Please design the forward support for the electronics bottle in a towed sonar body; it also ties the frame's two rails together. The rails are 50 × 50 × 6 hot-rolled stainless 316 angles with a 7 mm root radius. Their backs are 280 mm apart, one leg points inward and the other up. Datum: the middle plane, and the underside of the rails. The bottle is 180 mm across in a 3 mm rubber liner, its axis 102 mm up, and it must lift out upward. Two hydrophone hoses pass through at 62 mm either side, 24 mm below datum, in grommets for 42 mm holes. Cables need 30 mm holes at 112 mm either side, 42 mm up. In a snatch on the hoist the bottle presses down with 500 N. It stays in the frame for good and lives in sea water. 20 a year.

All the interfaces lie in one plane, so this can be a single flat rib. I cut it from 8 mm stainless 316, which welds to the rails without a second metal in the sea water. One laser cut places the saddle and all four holes for hoses and cables.

The rib stands on the rails' inward legs and fits between their upright ones. Its lower part hangs between the toes and is 176 mm wide, with 2 mm each side. A rolled leg may be 1 mm long, and with only 0.5 mm each side the rib would then foul the toe by 0.5 mm. The 5 mm left beside each hose hole will do, since the 36 mm above the hole carries the load. An 8 mm snipe at each corner clears the angle's 7 mm root.

The saddle has a 92.6 mm radius against 93 for bottle and liner, so the rubber is nipped by 0.4 mm. It's open at the top, and the horns end 22 mm below the bottle's axis. Below the saddle the rib is 61 mm deep: 500 N in the middle of 230 mm gives about 6 MPa. The hose holes set that depth, with 7 mm of metal under them.

CAD program (CadQuery, mm):

```python
"""Cradle, drawn flat: x runs across from the middle plane and y up, from a zero 60 mm above the underside of the rails."""

import cadquery as cq

SIDES = PORT, STARBOARD = 1, -1
RAIL_X = 140
RAIL_Z = -60
RAIL_LEG = 50
RAIL_WALL = 6
RAIL_FLOOR = RAIL_Z + RAIL_WALL
RAIL_INSIDE = RAIL_X - RAIL_WALL
RAIL_TOE = RAIL_X - RAIL_LEG
SNIPE = 8  # the rib's corners clear the rolled angle's R7 root
RIB_THICK = 8
CRADLE_TOP = 20
CRADLE_BOTTOM = -112
LEAD_HOLE, LEAD_HOLE_D = (112, -18), 30
BOTTLE_Z = 42
BOTTLE_D = 180
SADDLE_R = BOTTLE_D / 2 + 2.6
HYDROPHONE_AT = (62, -84)
HOSE_HOLE_D = 42


def mirrored(half):
    """A whole outline from the corners of its right half."""
    return [*half, *((-x, y) for x, y in reversed(half))]


def holes(places, d):
    return cq.Workplane("XY").pushPoints(places).circle(d / 2).extrude(RIB_THICK)


RIB_ROOT = ((RAIL_INSIDE - SNIPE, RAIL_FLOOR), (RAIL_INSIDE, RAIL_FLOOR + SNIPE))
horn = (RAIL_INSIDE, CRADLE_TOP)

keel = RAIL_TOE - 2  # a rolled leg may be 1 mm long
part = (
    cq.Workplane("XY")
    .polyline(mirrored([(keel, CRADLE_BOTTOM), (keel, RAIL_FLOOR), *RIB_ROOT, horn]))
    .close()
    .extrude(RIB_THICK)
    .edges("|Z").edges("<Y").fillet(24)
    .edges("|Z").edges(">Y").fillet(10)
    .cut(holes([(0, BOTTLE_Z)], 2 * SADDLE_R))
)
for (x, z), d in ((HYDROPHONE_AT, HOSE_HOLE_D), (LEAD_HOLE, LEAD_HOLE_D)):
    part = part.cut(holes([(side * x, z) for side in SIDES], d))

result = part
```
